- Four sprung posts carry the floating shell of a robotic mower. This piece keeps grass and grit out of one post's spring.
- Datum: the post's foot, z up its axis, mm.
- Below, a fixed collar 27 across, from z = 2.5 to 6.5.
- Above, a moving collar 24 across, from z = 25 to 28.
- Between them stands a coil spring 20 across.
- Two screw heads on the foot leave a radius of 17.7 free.
- In a bump the upper collar tilts any way, up to about 25° about a point at z = 13.5, many times a day. It must return freely.
- Wet grass, sun through gaps, frost.
- 80,000 a year.

The boot has to follow a 25° tilt without pulling the post off centre, so it should unfold and not stretch. I give it three pleats between two plain cuffs. The wall is 1.4 across the axis, and about 1 square to the folds.

On the side that opens, the cuffs' edges move about 22.5 apart. The pleated wall is about 22 long when laid straight, so it stretches by some 2% at the very end of the tilt, which rubber bears easily. On the side that closes, about 11.6 is left, and the six folded walls stack to about 6.3.

The pleats' inside stays at radius 12, clear of the spring at 10. Their outside reaches 16, inside the screw heads.

The cuffs are moulded 1.2 smaller than their collars, 25.8 on 27 and 22.8 on 24. That 5% stretch holds them without ties. EPDM stands weather and frost. It is pressed round a core and blown off it, which a soft wall of this thickness allows.

The model, in FreeCAD:

```python
"""Post boot."""

import FreeCAD as App
import Part
from FreeCAD import Vector

POST_PLATE = 2.5
POST_SPRING = dict(wire=2.2, outer=20, active_coils=6, free_length=23, fitted_length=22.5)
POST_CUFFS, BOOT_GRIP = (27, 24), 0.6


def section(corners):
    """A face round (radius, z, corner radius), to revolve about z."""
    points = [Vector(r, 0, z) for r, z, fold in corners]
    ends, edges = [], []
    for k, p in enumerate(points):
        a = (p - points[k - 1]).normalize()
        b = (points[(k + 1) % len(points)] - p).normalize()
        r = corners[k][2]
        back = r * a.cross(b).Length / (1 + a.dot(b))
        middle = p
        if r:
            middle = p + (b - a).normalize() * (r * (2 / (a + b).Length - 1))
        ends.append((p - a * back, middle, p + b * back))
    for (start, middle, end), after in zip(ends, ends[1:] + ends[:1]):
        if (end - start).Length > 1e-6:
            edges.append(Part.Arc(start, middle, end).toShape())
        edges.append(Part.LineSegment(end, after[0]).toShape())
    return Part.Face(Part.Wire(edges))


def pleats(inner, outer, z0, z1, count, wall):
    """The section of a bellows between its cuffs, which grip the radii inner[0] at z0[0..1] and inner[2] at z1[0..1]."""
    step = (z1[0] - z0[1]) / (2 * count)
    folds = [((inner[1], outer)[k % 2], z0[1] + k * step, 0.6 * wall) for k in range(1, 2 * count)]
    line = [(inner[0], z0[0], 0), (inner[0], z0[1], 0), *folds, (inner[2], z1[0], 0), (inner[2], z1[1], 0)]
    return line + [(r + wall, z, fold) for r, z, fold in line[::-1]]


seat = POST_PLATE + POST_SPRING["fitted_length"]
boot = section(pleats((POST_CUFFS[0] / 2 - BOOT_GRIP, 12, POST_CUFFS[1] / 2 - BOOT_GRIP), 14.6, (POST_PLATE, 7), (seat - 0.5, seat + 3), 3, 1.4))

result = boot.revolve(Vector(0, 0, 0), Vector(0, 0, 1), 360)
Part.show(result)
```
